This housing closes a speed gearbox against a machine column and carries the outer ends of its shafts. 120 a year.

Datum: main shaft axis and column face. Shafts (sideways, up, mm): main 0, 0; lay 99, 0; selector 183, -63; input 239.7, -138.6; differential 0, -98; index -210, -130. Their bearings are already on them when the housing goes on, inner faces 180 from the column: 62 x 16 mm, selector 52 x 15. All but the selector pass through, sealed. A 16 mm shift rod passes at 233.4, 4.2 and must click into three positions.

A gear arm clamps round the index shaft on an 80 mm boss, 22 long. Other gears turn from 210 mm outward. The column is flat to 310 each side; there is free height from -284 to 97. Oil stands at -167. The worst bearing load is 5.4 kN.

Six shafts in exact relation want one stiff piece, bored in one set-up. I cast it in GJL-300 by the full-mould method, as an open box that is 205 mm deep and so stays 5 mm clear of the outside gears. Sides are 16 mm thick; the end wall, which holds the bearings, is 25 mm.

Because the box is pushed over bearings already in place, their seats are 0.02 mm over size and slide. The worst load presses with 5400 / (62 x 16) = 5.4 MPa. The selector's seat is blind, so it needs no seal.

Four M12 screws run the full depth through corner bosses. Half of each hole is drilled wider from the joint face, as it is so long. Two dowels fix the position.

The 80 mm boss for the arm is cast on, and so is one for the rod's spring detent. Threaded ports take a sight glass at oil level, a breather and a drain, and the roof has an M12 hole for lifting.

The model, in OpenSCAD:

```openscad
// Gearbox. x runs toward the column, whose face is at x = 330; y is sideways and z up, with the main shaft's axis at y = 0, z = 830.

$fn = 96;
eps = 0.1;

X = [1, 0, 0];
Y = [0, 1, 0];
Z = [0, 0, 1];
G7 = 0.02;
G_HALF = 20.96;
COLUMN_LEFT = 330;
OVERFLOW_Z = 678;
OVERFLOW_D = 30;

// Gears: module, teeth
INPUT_PINION = [3, 21];
INPUT_GEAR = [3, 42];
SLIDING = [3, 35];
FIXED = [3, 35];
SPEED_GEAR = [3, 33];
BRANCH_PINION = [2, 42];
BRANCH_GEAR = [2, 56];
INDEX_WHEEL = [5, 72];
INDEX_WORM_D = 60;

function apart(a, b) = a[0] * (a[1] + b[1]) / 2;
function worm_apart(wheel, worm_d) = (wheel[0] * wheel[1] + worm_d) / 2;

// Shaft axes
MAIN = [0, 0, 830];
LAY = MAIN + Y * apart(SPEED_GEAR, SPEED_GEAR);
SELECTOR = LAY + [0, 0.8, -0.6] * apart(SLIDING, FIXED);
INPUT = SELECTOR + [0, 0.6, -0.8] * apart(INPUT_PINION, INPUT_GEAR);
FORK_REACH = 84;
FORK_ROD = SELECTOR + [0, 0.6, 0.8] * FORK_REACH;
DIFFERENTIAL = MAIN - Z * apart(BRANCH_PINION, BRANCH_GEAR);
INDEX = [0, -worm_apart(INDEX_WHEEL, INDEX_WORM_D), 700];

GEARBOX_X = [125, COLUMN_LEFT];
GEARBOX_Y = [-285, 305];
GEARBOX_Z = [600, 924];
GEARBOX_WALL = 16;
GEARBOX_SEAT = GEARBOX_X[0] + 25;
GEARBOX_DOWELS = [[COLUMN_LEFT, 0, GEARBOX_Z[0] + 15], [COLUMN_LEFT, -100, GEARBOX_Z[1] - 15]];
GEARBOX_PORTS = [
    [240, GEARBOX_Y[0], OVERFLOW_Z - OVERFLOW_D / 2],  // sight glass
    [240, GEARBOX_Y[0], 870]                           // breather
];
GEARBOX_DRAIN = [GEARBOX_X[0], 110, GEARBOX_Z[0] + GEARBOX_WALL + 11];
DETENT = FORK_ROD + [GEARBOX_X[0] - 11, 0, 9.5];
DETENT_L = 19;
DETENT_BOSS = 22;
SWING_ARM_T = 22;
SWING_BOSS_D = 80;

// Bearings: bore, outside diameter, width
BEARING_6205 = [25, 52, 15];
BEARING_6206 = [30, 62, 16];

// M12 screws
SCREW_D = 12;
SCREW_PITCH = 1.75;
SCREW_HOLE = 13.5;
SCREW_HEAD = 18;

SHOULDER = 7;       // a bearing's shoulder is so much smaller than its seat
STEP_OVER = 4;      // a stepped hole is so much wider than its screw
DRILL_POINT = 0.6;  // the height of a twist drill's point over its radius

function inset(span, by) = [span[0] + by, span[1] - by];
function around(middle, half) = [middle - half, middle + half];

SCREW_SUNK = 13;
GEARBOX_SCREWS = [for (y = inset(GEARBOX_Y, 20), z = inset(GEARBOX_Z, 20)) [GEARBOX_X[0] + SCREW_SUNK, y, z]];
LIFTING_EYE = [210, 0, GEARBOX_Z[1]];  // hole for an eye bolt
LIFTING_EYE_L = 20;

// Turns z to point along way
module point_along(way)
    rotate([0, acos(way[2]), atan2(way[1], way[0])]) children();

// A box between three pairs of sizes; r rounds its edges along x.
module block(x, y, z, r)
    translate([x[0], 0, 0])
        rotate([90, 0, 90])
            linear_extrude(x[1] - x[0])
                offset(r) offset(delta = -r)
                    translate([y[0], z[0]]) square([y[1] - y[0], z[1] - z[0]]);

// Bosses of one size, each running from its place along way.
module rounds(d, length, way, places)
    for (p = places)
        translate(p) point_along(way) cylinder(d = d, h = length);

// Bores of one size, open at their places.
module bores(d, length, way, places)
    rounds(d, length + eps, way, [for (p = places) p - way * eps]);

// The seat of a bearing that goes in along -x, with the smaller bore of its shoulder behind.
module seat(bearing, axis, lip) {
    at = [GEARBOX_SEAT, axis[1], axis[2]];
    bores(bearing[1] + G7, bearing[2], -X, [at]);
    bores(bearing[1] - SHOULDER, bearing[2] + lip, -X, [at]);
}

// Half of each long screw's hole is drilled wider, from the joint face.
module stepped_clearance() {
    grip = GEARBOX_X[1] - GEARBOX_X[0] - SCREW_SUNK;
    r = (SCREW_D + STEP_OVER) / 2;
    depth = grip / 2;
    for (p = GEARBOX_SCREWS) {
        bores(SCREW_HOLE, grip + eps, X, [p]);
        bores(SCREW_HEAD + 2, SCREW_SUNK, X, [p - X * SCREW_SUNK]);
        translate(p + X * grip)
            point_along(-X)
                rotate_extrude()
                    polygon([[0, -eps], [r, -eps], [r, depth], [0, depth + r * DRILL_POINT]]);
    }
}

// Thread to 2 pitches past the screw's tip, core 3 pitches deeper.
module tap(at, length) {
    bores(SCREW_D, length + 2 * SCREW_PITCH, -Z, [at]);
    bores(SCREW_D - SCREW_PITCH, length + 5 * SCREW_PITCH, -Z, [at]);
}

// The hollow, around the bosses for screws, dowels and the eye bolt
module cavity() {
    boss_l = GEARBOX_X[1] - GEARBOX_SEAT + 3 * eps;
    difference() {
        block([GEARBOX_SEAT, GEARBOX_X[1] + eps], inset(GEARBOX_Y, GEARBOX_WALL), inset(GEARBOX_Z, GEARBOX_WALL), r = 10);
        rounds(38, boss_l, X, [for (p = GEARBOX_SCREWS) [GEARBOX_SEAT - eps, p[1], p[2]]]);
        rounds(30, boss_l, X, [for (p = GEARBOX_DOWELS) [GEARBOX_SEAT - eps, p[1], p[2]]]);
        rounds(34, 38, -Z, [LIFTING_EYE]);
    }
}

difference() {
    union() {
        difference() {
            block(GEARBOX_X, GEARBOX_Y, GEARBOX_Z, r = 20);
            cavity();
        }
        rounds(SWING_BOSS_D, SWING_ARM_T + eps, -X, [[GEARBOX_X[0] + eps, INDEX[1], INDEX[2]]]);
        block([GEARBOX_X[0] - DETENT_BOSS, GEARBOX_X[0] + eps], around(FORK_ROD[1], 18),
              [FORK_ROD[2] - 20, DETENT[2] + DETENT_L], r = 8);
    }
    for (shaft = [INPUT, LAY, MAIN, DIFFERENTIAL, INDEX])
        seat(BEARING_6206, shaft, 35);
    seat(BEARING_6205, SELECTOR, 3);
    bores(16, GEARBOX_SEAT - GEARBOX_X[0] + DETENT_BOSS + eps, -X, [FORK_ROD + X * GEARBOX_SEAT]);
    bores(10, DETENT[2] + DETENT_L - FORK_ROD[2], -Z, [DETENT + Z * DETENT_L]);
    bores(10, 17, -X, GEARBOX_DOWELS);
    bores(G_HALF, GEARBOX_WALL + eps, Y, GEARBOX_PORTS);
    bores(G_HALF, GEARBOX_SEAT - GEARBOX_X[0] + eps, X, [GEARBOX_DRAIN]);
    stepped_clearance();
    tap(LIFTING_EYE, LIFTING_EYE_L);
}
```
